Cables leave a machine-side cabinet through a slot in its 12 mm aluminium top, beside a robot arm. A cover must lead them out toward the arm and keep coolant from falling into the slot.

Datum: a point on the top, 2 mm behind the edge that faces the arm; x along that edge, y away from the arm, z up.

- Slot: x from −46 to +48, y from 15 to 67.
- Two holes of 5.5 mm in the top, at x = ±58, y = 33, reached from below.
- Four rubber grommets, each for a 22 mm hole in a wall 3 mm thick, facing the arm.
- M8 threads in the top at x = −100 and +125, and in a row at y = 110, stay usable.
- Only light cable pull.
- 300 a year.

At 300 a year I print this in PA12 powder: the sideways holes would need slides in a mould, and printing needs neither.

The hood is 164 × 81 mm and 42 mm high, which covers the slot and leaves the neighbouring threads free. Its front is upright and 3 mm thick, as the grommets require. The four holes stand 31 mm apart, so 9 mm of wall remains between them, and their centres are 20 mm up. The ends lean in by 14 mm and the back by 30 mm, so coolant runs off. It runs onto the flat top, though, and would creep under a bare rim to the slot. So a bead of silicone sealant goes under the whole rim before the screws are tightened. To take the hood off again, one cuts the bead with a thin blade.

Two 13 mm posts inside take thread-forming 5 × 25 mm screws from below. After the 12 mm top, 13 mm of screw enters a 4.2 mm hole that is 17 mm deep. No screw head shows or collects liquid above.

The model, in CadQuery:

```python
"""Grommet hood. The brief's datum lies at (130, -133, 0) here; the axes run the same way."""

import cadquery as cq

CABLE_HOLE = 22
HOOD_X, HOOD_Y, HOOD_H = (48, 212), (-133, -52), 42
HOOD_SCREWS = [(72, -100), (188, -100)]
GROMMETS = [sum(HOOD_X) / 2 + 31 * (k - 1.5) for k in range(4)]


def outline(wall, a, b):
    """The corners of the hood's section, set in by the wall, by a at each side and by b at the back."""
    x0, x1 = HOOD_X[0] + wall + a, HOOD_X[1] - wall - a
    y0, y1 = HOOD_Y[0] + wall, HOOD_Y[1] - 1.4 * wall - b
    return [(x0, y0), (x1, y0), (x1, y1), (x0, y1)]


def tapered(wall):
    rise = (HOOD_H - wall) / HOOD_H
    return (
        cq.Workplane("XY")
        .polyline(outline(wall, 0, 0)).close()
        .workplane(offset=HOOD_H - wall)
        .polyline(outline(wall, 14 * rise, 30 * rise)).close()
        .loft(combine=False)
    )


HOOD_FACE = cq.Workplane("XZ", origin=(0, HOOD_Y[0], 0))

# The whole rim is bedded in silicone sealant
hood = tapered(0).cut(tapered(3))
hood = hood.union(cq.Workplane("XY").pushPoints(HOOD_SCREWS).circle(13 / 2).extrude(HOOD_H - 2))
hood = hood.cut(cq.Workplane("XY").pushPoints(HOOD_SCREWS).circle(4.2 / 2).extrude(17))
hood = hood.cut(HOOD_FACE.pushPoints([(x, 20) for x in GROMMETS]).circle(CABLE_HOLE / 2).extrude(-3))

result = hood
```
